This frame closes the top of a pipette's volume counter and holds the nut in which the volume spindle turns.

- Datum: the spindle's axis and the support's post tops. x points to the ejector; mm.
- Posts at x 9.3, y ±6.3, drilled for 2.2 mm screws. A web runs from each to x 4.8, y ±8.4, and a wall stands in front at radius 10.35, from 165° to 195°; all end level with the posts.
- Handle bore: front radius 11.05, flanks leaning in 11°, back wall at x 17.35. Three ribs, at 65°, 180° and 295°, end at height 2.5 and take 80 N upward from the webs and the front wall.
- Nut: hexagon 10, corners R1.5, heights 11.25 to 19.25. At rest a spring pushes the spindle up. Its 7 mm hexagon follows below the nut.
- Detent: two 1.5 mm studs at radius 8.6, at 189° and 219°.
- Pinion: 1.5 mm axle at x 9.8, ending at height 1. The pinion's top is at -4.5 and may lift 0.3.
- Push bar: 3 mm, at x 15.2, with a 4.4 mm spring round it.
- The ejector button, from x 11.1 outward, stops at height 20.75 with 50 N.
- 20,000 yearly.

One moulding places the nut, pinion axle, detent and push bar, so their positions come from one tool. PBT with 30% glass is stiff and keeps its size.

The 2.5 mm plate fills the space between the support's webs and front wall below and the handle's ribs above, and so passes the 80 N straight on. Its edge is 0.12 mm clear of the bore. Six small ribs stand 0.05 mm past the bore and crush as it goes in, which centres it.

The nut enters a hexagonal pocket from below. Only the last 4 mm, at 9.92 mm across flats, grip it. A 1.5 mm lip above stops the spindle from pushing it out. The tube round it starts at 14.6 mm and leaves about 1.5 mm outside the nut's corners.

A rib beside the tube stops the ejector button. They meet on about 2.4 mm²: 50 / 2.4 = 21 MPa, which the filled plastic bears.

A boss reaches 4.3 mm down over the pinion and leaves it 0.2 mm of lift.

The part in CadQuery (millimetres):

```python
"""Counter frame."""

from math import acos, cos, degrees, radians, sin, tan
import cadquery as cq

DRAFT = 0.6
lead = 0.5
turns_over = 0.5
screw_d = 2.2
handle_z = 149
handle_r = 13.2
front_arc = 130
cheek_r = 13.3
handle_back = 19.5
handle_lean, handle_corner, handle_crown, handle_wall = 11, 5.5, 40, 1.5
plate_play = 0.12
crush_ribs = [(-7.5, 9), (5.5, 11), (18, 4.5)]
crush_r = 0.5
crush = 0.05
spindle_z = 198
spindle_hex_len = 22
spindle_thread = 6
nut_hex = 10
nut_h = 8
nut_corner = 1
nut_z = spindle_z + spindle_hex_len + turns_over * lead
frame_z, frame_t, frame_d, frame_lip = 209, 2.5, 14.6, 1.5
frame_h = nut_z + nut_h + frame_lip - frame_z
frame_screws = [(9.3, 6.3), (9.3, -6.3)]
drum_z = 187.3
drum_pitch = 6.2
module = 0.7
drum_teeth = 20
pinion_teeth = 8
pinion_drop = 1.35
pinion_hub = 3.4
pinion_play = 0.15
axle_d = 1.5
axle_play = 0.06
axle_len = 24
axle_z = 186
axle_x = module * (drum_teeth + pinion_teeth) / 2
units_z = drum_z + 2 * drum_pitch
stud_r = 8.6
stud_angles = (189, 219)
stud_d = 1.5
pushbar_x = 15.2
pushbar_d = 3


def lean(height):
    """What the draft adds to a diameter over this height."""
    return 2 * height * tan(radians(DRAFT))


def revolved(*corners):
    """Revolves an outline of (diameter, height) corners about Z."""
    outline = [(d / 2, z) for d, z in corners]
    return cq.Workplane("XZ").polyline(outline).close().revolve(360, (0, 0), (0, 1))


def polar(r, angle):
    return cq.Vector(r * cos(radians(angle)), r * sin(radians(angle)), 0)


def hexagon(flats, corner, z=0):
    """A hexagon with rounded corners at this height, one of them on +X."""
    corner_r = flats / 2 / cos(radians(30))
    outline = [polar(corner_r, 60 * i) for i in range(6)]
    section = cq.Sketch().polygon(outline + outline[:1]).vertices().fillet(corner)
    return cq.Workplane("XY", origin=(0, 0, z)).placeSketch(section)


def flip(point):
    """The same point on the other side of the handle."""
    return cq.Vector(point.x, -point.y, 0)


# centres of the arcs in the handle's section, and the directions in which they meet
cheek_angle = 180 - front_arc / 2
flank_angle = 90 - handle_lean
flank_normal = polar(1, flank_angle)
cheek_centre = polar(handle_r - cheek_r, cheek_angle)
crown_centre = cq.Vector(handle_back - handle_crown, 0, 0)
corner_reach = handle_crown - handle_corner
corner_angle = flank_angle - degrees(
    acos((cheek_r - handle_corner + (cheek_centre - crown_centre).dot(flank_normal)) / corner_reach)
)
corner_centre = crown_centre + polar(corner_reach, corner_angle)


def grip_section(inset):
    """The handle's section at its lower end: round in front, with flanks that lean in toward the back."""
    front = polar(handle_r - inset, cheek_angle)
    cheek_mid = cheek_centre + polar(cheek_r - inset, (cheek_angle + flank_angle) / 2)
    cheek_end = cheek_centre + polar(cheek_r - inset, flank_angle)
    corner_start = corner_centre + polar(handle_corner - inset, flank_angle)
    corner_mid = corner_centre + polar(handle_corner - inset, (flank_angle + corner_angle) / 2)
    corner_end = corner_centre + polar(handle_corner - inset, corner_angle)
    return (
        cq.Workplane("XY")
        .moveTo(front.x, front.y)
        .threePointArc(cheek_mid, cheek_end)
        .lineTo(corner_start.x, corner_start.y)
        .threePointArc(corner_mid, corner_end)
        .threePointArc((handle_back - inset, 0), flip(corner_end))
        .threePointArc(flip(corner_mid), flip(corner_start))
        .lineTo(cheek_end.x, -cheek_end.y)
        .threePointArc(flip(cheek_mid), flip(front))
        .threePointArc((inset - handle_r, 0), front)
        .close()
    )


def bore_inset(z, play):
    """Inset of what fits the handle's bore at this height."""
    return handle_wall + lean(z - handle_z) / 2 + play


def rib_centres(inset):
    """The points nearest to crush_ribs on the front, the flanks and the back of the section."""
    front, flank, back = [cq.Vector(x, y, 0) for x, y in crush_ribs]
    centres = [
        front.normalized() * (handle_r - inset),
        flank + flank_normal * (cheek_r - inset - (flank - cheek_centre).dot(flank_normal)),
        crown_centre + (back - crown_centre).normalized() * (handle_crown - inset),
    ]
    return [(p.x, side * p.y) for p in centres for side in (-1, 1)]


def plate(z, thickness):
    """A plate drawn up from z = 0, its outline sized for the bore at height z in the pipette, where its top sits; crush ribs round its edge centre it."""
    ribs = (
        cq.Workplane("XY")
        .pushPoints(rib_centres(bore_inset(z, crush_r - crush)))
        .circle(crush_r)
        .extrude(thickness)
    )
    return grip_section(bore_inset(z, plate_play)).extrude(thickness).union(ribs)


seat = frame_h - frame_lip - nut_h / 2
frame = plate(frame_z + frame_t, frame_t).union(
    revolved((0, frame_t), (frame_d, frame_t), (frame_d - lean(frame_h), frame_h), (0, frame_h))
)

# the ejector button lands on this rib
rib_len = pushbar_x - 2.6
frame = frame.union(
    cq.Workplane("XY", origin=(rib_len / 2, 0, frame_t))
    .rect(rib_len, 2.2)
    .extrude(frame_h - frame_t, taper=DRAFT)
)

hub_d = pinion_hub + 0.1
hub_z = units_z - pinion_drop + drum_pitch + pinion_play - frame_z
frame = frame.union(
    revolved((0, 0), (hub_d, 0), (hub_d - lean(-hub_z), hub_z), (0, hub_z)).translate((axle_x, 0, 0))
)

frame = frame.cut(
    hexagon(nut_hex + 0.2 + lean(seat), nut_corner + lean(seat)).extrude(seat, taper=DRAFT)
)
frame = frame.cut(hexagon(nut_hex - 0.08, nut_corner, seat).extrude(nut_h / 2))

studs = [polar(stud_r, angle).toTuple()[:2] for angle in stud_angles]
for points, r in [
    ([(0, 0)], spindle_thread / 2 + 0.3),
    (frame_screws, screw_d / 2 + 0.1),
    ([(pushbar_x, 0)], pushbar_d / 2 + 0.12),
    (studs, stud_d / 2 + 0.05),
]:
    frame = frame.cut(cq.Workplane("XY").pushPoints(points).circle(r).extrude(frame_h))

frame = frame.cut(
    cq.Workplane("XY", origin=(axle_x, 0, axle_z + axle_len + 0.3 - frame_z))
    .circle(axle_d / 2 + axle_play)
    .extrude(-axle_len)
)

result = frame
```
